Design the axle of a watch balance that swings at 3 Hz. Heights are from the lower shock setting's face; the upper setting's face is at 2.55. In each setting the jewel's hole is 0.11 mm and its end stone lies 0.62 mm behind the face. A solid block with a 0.36 mm hole, 0.25 deep, stands in front to catch the staff in a blow.

The balance (bore 0.49) sits from 1.30 to 1.70, and the hairspring's collet (bore 0.49) from there to 2.35.

An impulse jewel, 0.38 mm across, must be held 0.55 mm off the axis, above 0.80, and hang down to 0.40 into the fork. Between 0.15 and 0.30 the fork's dart points at the staff. Its tip is 0.22 mm from the axis in mid-swing and 0.336 mm at rest. It may cross only while the jewel is in the fork. 100 a year.

Jewel and dart must agree in angle, so both rollers are turned in one piece with the staff. It is hard pivot steel, and both pivots come from one chucking.

The pivots are 0.1 mm thick for low friction and widen in a cone to 0.3 mm necks. In a blow the jewel gives way, and the neck lands on the block after 0.03 mm, or the staff's shoulder after 0.05, before the pivot takes the load.

The safety roller has a radius of 0.3, so the resting dart clears it by 0.036 mm but can't cross. A 0.5 mm crescent, drilled 0.42 mm off the axis, leaves 0.17 mm there, and the dart passes with 0.05 mm to spare.

Above it a disc 1.9 mm across holds the jewel in a 0.4 mm hole with 0.2 mm of wall, and its top face seats the balance. The 0.5 mm shaft beyond takes balance and collet 0.01 mm tight.

The model, in FreeCAD:

```python
"""Balance staff. The lower shock setting's face is at z = 1.45 here, so heights are 1.45 more than in the brief."""

import FreeCAD as App
import Part
from FreeCAD import Vector

STAFF_PIVOT = 0.1
STAFF_D = 0.5
SHOCK_HOLE = 0.36
SHOCK_FLOOR = 0.25
BASE_Z = (0.85, 1.45)
PALLET_Z = (1.85, 2.15)
TOP_Z = (4.0, 4.4)
ROLLER_Z = (2.25, 2.75)
IMPULSE_AT = (0, 0.55)
NOTCH_W = 0.4
ROLLER_D = 1.9
SAFETY_R = 0.3
CRESCENT_AT = (0, 0.42)
CRESCENT_D = 0.5


def rod(d, z0, z1, at):
    return Part.makeCylinder(d / 2, z1 - z0, Vector(*at, z0))


def cone_pivot(face, way):
    """From the staff's shoulder to its tip. In a blow the jewel gives, and neck or shoulder lands on the setting's block."""
    neck = SHOCK_HOLE / 2 - 0.03
    return [(r, face + way * h) for r, h in ((neck, -0.05), (neck, SHOCK_FLOOR), (STAFF_PIVOT / 2, 0.4), (STAFF_PIVOT / 2, 0.6))]


foot, top = cone_pivot(BASE_Z[1], -1), cone_pivot(TOP_Z[0], 1)
profile = [
    (0, foot[-1][1]),
    *foot[::-1],
    (SAFETY_R, foot[0][1]),
    (SAFETY_R, ROLLER_Z[0]),
    (ROLLER_D / 2, ROLLER_Z[0]),
    (ROLLER_D / 2, ROLLER_Z[1]),
    (STAFF_D / 2, ROLLER_Z[1]),
    (STAFF_D / 2, top[0][1]),
    *top,
    (0, top[-1][1]),
]

outline = Part.makePolygon([Vector(r, 0, z) for r, z in profile + profile[:1]])
staff = Part.Face(outline).revolve(Vector(0, 0, 0), Vector(0, 0, 1), 360)

result = staff.cut(rod(CRESCENT_D, BASE_Z[1], PALLET_Z[0], CRESCENT_AT)).cut(rod(NOTCH_W, *ROLLER_Z, IMPULSE_AT))
Part.show(result)
```
